Four cams on one upright shaft work the limit and signal switches of a valve actuator, and a dial on its top end shows the valve's position. Heights are from the top of the switch plate.
- Switch plate: 3 mm thick, with a reamed 5 mm hole.
- Bridge: from 41.2 to 42, with a reamed 5 mm hole.
- Cams: four, bore 8.1, filling 0.2 to 40.5. They go on from above, and each is turned to its setting and locked by its own M3 set screw.
- Driving wheel, from −8 to −3.5, and dial, from 43.5 to 50.3 with its raised pointer: both plastic, pushed on, with holes of 4.87 mm and a flat 1.8 mm from the axis. The dial's hole is blind and ends at 47.5.
- Switches: each pushes sideways with up to 4 N.
- Accuracy: a cam lifts its switch 0.4 mm per millimetre of valve travel. Play in the holes may shift a switching point by 0.1 mm of travel at most.
- Less than one turn in all; damp air, −28 to 60 °C.
- 2,000 a year.

Play in the two holes goes straight into the switching points. I turn both pivots to 4.97 mm, so the play is 0.03 mm and shifts a point by 0.03/0.4 = 0.08 mm of valve travel, within the 0.1 allowed. Stainless 303 turns cleanly and needs no coating, which would change that fit.

Between the pivots the shaft is 8 mm thick to suit the cams. Strength doesn't govern: 16 N spread over 41 mm bends it at about 2 MPa. This length is 40.6 mm, just more than the cams take up. Its lower shoulder stands on the switch plate and carries the shaft; the upper one stops 0.6 mm below the bridge, so nothing clamps it. As the upper pivot is thinner, the cams slide on from above.

Each pivot has a milled flat, 1.8 mm from the axis, for the wheel below and the dial above. The plastic holes are 0.1 mm smaller than the pivots and grip them, while the flats carry the torque, so neither piece needs a screw.

The model, in OpenSCAD:

```openscad
// Camshaft. Here z counts from the actuator's mounting face; the top of the switch plate is at SWITCH_Z = 101.5.

$fn = 96;
eps = 0.01;

PIVOT_HOLE = 5;
PIVOT_FLAT = 1.8;
PIVOT_D = PIVOT_HOLE - 0.03;
CAM_WHEEL_Z = 93.5;
PLATE_Z = 98.5;
PLATE_T = 3;
BRIDGE_T = 0.8;
SWITCH_SIZE = [27.8, 15.9, 10.3];
CAMSHAFT_D = 8;
SWITCH_Z = PLATE_Z + PLATE_T;
BRIDGE_Z = SWITCH_Z + 4 * SWITCH_SIZE[2];
DIAL_Z = BRIDGE_Z + BRIDGE_T + 1.5;
DIAL_H = 6;
CAMSHAFT = concat(
    land(PIVOT_D, CAM_WHEEL_Z, SWITCH_Z, start = 0.4),
    land(CAMSHAFT_D, SWITCH_Z, BRIDGE_Z - 0.6, start = 0.3, end = 0.3),
    land(PIVOT_D, BRIDGE_Z - 0.6, DIAL_Z + DIAL_H - 2, end = 0.4)
);
CAMSHAFT_TOP = CAMSHAFT[len(CAMSHAFT) - 1][1];
CAMSHAFT_FLATS = [[CAM_WHEEL_Z - eps, PLATE_Z - 0.5], [DIAL_Z, CAMSHAFT_TOP + eps]];

// A length of one diameter in a turned outline, with chamfers.
function land(d, z0, z1, start = 0, end = 0) = concat(
    start > 0 ? [[d - 2 * start, z0]] : [],
    [[d, z0 + start], [d, z1 - end]],
    end > 0 ? [[d - 2 * end, z1]] : []
);

// A round solid from its outside, as [diameter, z] from the bottom up.
module turned(outside) {
    rotate_extrude()
        polygon(concat(
            [[0, outside[0][1]]],
            [for (p = outside) [p[0] / 2, p[1]]],
            [[0, outside[len(outside) - 1][1]]]
        ));
}

module mill_flat(z0, z1, x) {
    translate([x, -7, z0])
        cube([6, 14, z1 - z0]);
}

difference() {
    turned(CAMSHAFT);
    for (z = CAMSHAFT_FLATS)
        mill_flat(z[0], z[1], PIVOT_FLAT);
}
```
